- Closes a servo motor's frame, locates its shaft and carries its encoder.
- Datum: the frame's rear face; plus is rearward. Angles anticlockwise seen from the rear.
- Frame: 54 mm bore, 60 mm square with 10.5 mm corner recesses.
- Bearing: 28 mm outside, from -3 to +5 mm. It takes 70 N across and 184 N rearward.
- Resin ends at -4.7 mm; power leads cross in front, entering at 90°.
- Encoder base: rests at +5.6 mm, centred by a 34 mm bore 1.7 deep; M2 screws at radius 20.5, 40° and 220°.
- A 16 mm hub turns through the middle.
- Encoder cover: starts at +3.5 mm, bore 51.6 mm; joint tight to splash, 1 mm seal cord.
- M3 screws pass on a 60 mm circle at 31° and 59°, + 90°k.
- Cable outlet: two M2 screws into the top edge, 8.3 mm either side, at +1.75 mm.
- M3 earth connection inside. 90 °C.
- 50,000 a year.

Bearing, encoder and cover must all be centred on one axis, so one A380 casting carries them, turned from both ends.

The square plate is 3.5 mm thick. Ahead of it a 53.97 mm spigot enters the frame, with a gap for the leads. Behind it a 33.97 mm hub centres the encoder base and a 51.57 mm register centres the cover.

The rearward 184 N ends on the bearing seat's floor, 2 mm thick under the outer ring. The floor is relieved inside 24 mm, so it never touches the inner ring. A hole of 16.6 mm leaves 0.3 mm round the turning hub, which holds back grease and dust.

The seal's groove has a 50 mm floor. Inside a 51.6 mm bore that leaves 0.8 mm for the 1 mm cord, a squeeze of 20%.

The web is only 3.1 mm thick, so bosses lengthen the M2 and M3 threads. The earth's boss is cut bare after painting.

The model, in CadQuery:

```python
"""Rear bracket. Origin on the face that meets the frame."""

import math
import cadquery as cq

SQUARE = 60
REAR_AT = 87
COVER_AT = 90.5
RECESS, RECESS_R, EDGE_R = 10.5, 4, 2  # the corner recesses clear the heads of the mounting screws
SEAM = 0.3  # edge break at each seam
LEAD_IN = 0.3
DRAFT, CORE_DRAFT = 1, 3
SPIGOT_PLAY, SPIGOT_LENGTH, SPIGOT_BORE = 0.03, 2, 49.6
SCREW_CIRCLE, SCREW_ANGLE = 60, 31  # eight lobes: tie screws and cover screws take turns
TIE_ANGLES = [SCREW_ANGLE + 90 * k for k in range(4)]
COVER_ANGLES = [90 - SCREW_ANGLE + 90 * k for k in range(4)]
M2 = 2
M2_CORE = 1.6
M3 = 3
M3_CLEAR = 3.4
DRILL_POINT = 118
CAST_R = 0.8
STATOR_SEAT_D = 54
REAR_T = COVER_AT - REAR_AT
REAR_BEARING, REAR_BEARING_AT, REAR_SEAT_PLAY = (12, 28, 8), 84, 0.02  # 6001-2RZ C3, bonded in its seat: it locates the shaft next to the encoder
FLOOR_RELIEF_D = 24
FLOOR_RELIEF = 0.4
HUB_D, HUB_HOLE, HUB_END_AT = 34, 16.6, 94  # the hole leaves a narrow gap round the disc's hub, against grease and dust
WEB_AT, BASE_AT = 89.5, 92.6
COVER_SEAT_D = 51.6
SEAL_BORE = 50
SEAL_GROOVE = 1.3
BOSS_D, BOSS_RADIUS, BOSS_AT = 9.2, 20.5, 87.3
BASE_SCREW_ANGLES, EARTH_ANGLE = [40, 220], 290
EARTH_SPOT_D, EARTH_SPOT_AT = 6.6, 87.6  # cut after painting, and so bare; the screw's tip stays short of the encoder base
LEAD_GAP, LEAD_GAP_DEEP = 14, 1.5  # gap in the spigot for the power leads
OUTLET_WIDE = 21
OUTLET_SCREW_X = 8.3
OUTLET_SCREW_AT = (REAR_AT + COVER_AT) / 2
OUTLET_THREAD, OUTLET_DRILL = 4.3, 5.3


def polar(radius, angle):
    return radius * math.cos(math.radians(angle)), radius * math.sin(math.radians(angle))


def slope(angle):
    return math.tan(math.radians(angle))


def revolved(corners):
    """Half a section (radius, z), revolved about z."""
    return cq.Workplane("XZ").polyline(corners).close().revolve(360, (0, 0), (0, 1))


def cylinder(d, length, z=0):
    return cq.Workplane("XY", origin=(0, 0, z)).circle(d / 2).extrude(length)


SHOULDER = SQUARE / 2 - RECESS
TIE_POINTS = [polar(SCREW_CIRCLE / 2, a) for a in TIE_ANGLES]
COVER_POINTS = [polar(SCREW_CIRCLE / 2, a) for a in COVER_ANGLES]
BASE_SCREW_POINTS = [polar(BOSS_RADIUS, a) for a in BASE_SCREW_ANGLES]
EARTH_POINT = polar(BOSS_RADIUS, EARTH_ANGLE)

web, base, hub_end, boss, front = (at - REAR_AT for at in (WEB_AT, BASE_AT, HUB_END_AT, BOSS_AT, REAR_BEARING_AT))
spigot_d, cover_d, hub_d = STATOR_SEAT_D - SPIGOT_PLAY, COVER_SEAT_D - SPIGOT_PLAY, HUB_D - SPIGOT_PLAY
seat_d, lean = REAR_BEARING[1] + REAR_SEAT_PLAY, slope(CORE_DRAFT)

inner = SHOULDER + 1  # takes in the recess corners only
body_outline = (
    cq.Sketch()
    .rect(SQUARE, SQUARE)
    .rarray(SQUARE, SQUARE, 2, 2)
    .rect(2 * RECESS, 2 * RECESS, mode="s")
    .reset()
    .vertices("<X or >X or <Y or >Y")
    .fillet(EDGE_R)
    .reset()
    .vertices(cq.selectors.BoxSelector((-inner, -inner, -1), (inner, inner, 1)))
    .fillet(RECESS_R)
    .reset()
)
bracket = cq.Workplane("XY").placeSketch(body_outline).extrude(REAR_T, taper=DRAFT).faces(">Z").edges().chamfer(SEAM)

# the outlet base's seat is milled level with the frame
outlet_seat = cq.Workplane("XY", origin=(0, SQUARE / 2 - 0.5, 0)).box(OUTLET_WIDE, 1, REAR_T - SEAM, centered=(True, True, False))
spigot = cylinder(spigot_d, -SPIGOT_LENGTH).faces("<Z").edges().chamfer(LEAD_IN)
cover_seat = cylinder(cover_d, base).faces(">Z").edges().chamfer(LEAD_IN)
hub = cylinder(hub_d, hub_end).faces(">Z").edges().chamfer(LEAD_IN)
bracket = bracket.union(outlet_seat).union(spigot).union(cover_seat).union(hub)

# the front is cored out between the spigot and the bearing boss
core = (
    revolved([(0, -SPIGOT_LENGTH), (SPIGOT_BORE / 2 + (web + SPIGOT_LENGTH) * lean, -SPIGOT_LENGTH), (SPIGOT_BORE / 2, web), (0, web)])
    .faces(">Z")
    .edges()
    .fillet(CAST_R)
)
bearing_boss = (
    revolved([(0, front), (HUB_D / 2 - (web - front) * lean, front), (HUB_D / 2, web), (HUB_D / 2 + 2 * CAST_R, web), (0, base)])
    .edges("%CIRCLE")
    .edges(cq.selectors.RadiusNthSelector(1))
    .fillet(CAST_R)
)
screw_bosses = (
    cq.Workplane("XY", origin=(0, 0, boss))
    .pushPoints([*BASE_SCREW_POINTS, EARTH_POINT])
    .circle(BOSS_D / 2)
    .extrude(web - boss, taper=-CORE_DRAFT)
)
bracket = bracket.cut(core).union(bearing_boss).union(screw_bosses)

lead_gap = cq.Workplane("XY", origin=(0, STATOR_SEAT_D / 2, -SPIGOT_LENGTH)).box(LEAD_GAP, RECESS, LEAD_GAP_DEEP, centered=(True, True, False))
earth_spot = cylinder(EARTH_SPOT_D, EARTH_SPOT_AT - BOSS_AT, boss).translate((*EARTH_POINT, 0))
bracket = bracket.cut(lead_gap).cut(earth_spot)

# bearing seat; its floor bears on the outer ring only
bracket = (
    bracket.cut(cylinder(seat_d, REAR_BEARING[2], front))
    .cut(cylinder(FLOOR_RELIEF_D, REAR_BEARING[2] + FLOOR_RELIEF, front))
    .faces("<Z")
    .edges(cq.selectors.RadiusNthSelector(0))
    .chamfer(LEAD_IN)
)

seal_groove = cq.Workplane("XY", origin=(0, 0, REAR_T)).circle(COVER_SEAT_D / 2).circle(SEAL_BORE / 2).extrude(SEAL_GROOVE)
bracket = (
    bracket.cut(seal_groove)
    .faces(">Z")
    .workplane(origin=(0, 0, 0))
    .pushPoints([(0, 0)])
    .hole(HUB_HOLE)
    .pushPoints(TIE_POINTS + COVER_POINTS)
    .hole(M3_CLEAR)
    .pushPoints(BASE_SCREW_POINTS)
    .hole(M2)
    .pushPoints([EARTH_POINT])
    .hole(M3)
)

# blind threads over their tap drills
outlet_hole = (
    cq.Workplane("XY", origin=(0, SQUARE / 2, OUTLET_SCREW_AT - REAR_AT))
    .polyline([
        (0, 0),
        (M2 / 2, 0),
        (M2 / 2, -OUTLET_THREAD),
        (M2_CORE / 2, -OUTLET_THREAD),
        (M2_CORE / 2, -OUTLET_DRILL),
        (0, -OUTLET_DRILL - M2_CORE / 2 / slope(DRILL_POINT / 2)),
    ])
    .close()
    .revolve(360, (0, 0), (0, 1))
)
for side in (1, -1):
    bracket = bracket.cut(outlet_hole.translate((side * OUTLET_SCREW_X, 0, 0)))

result = bracket
```
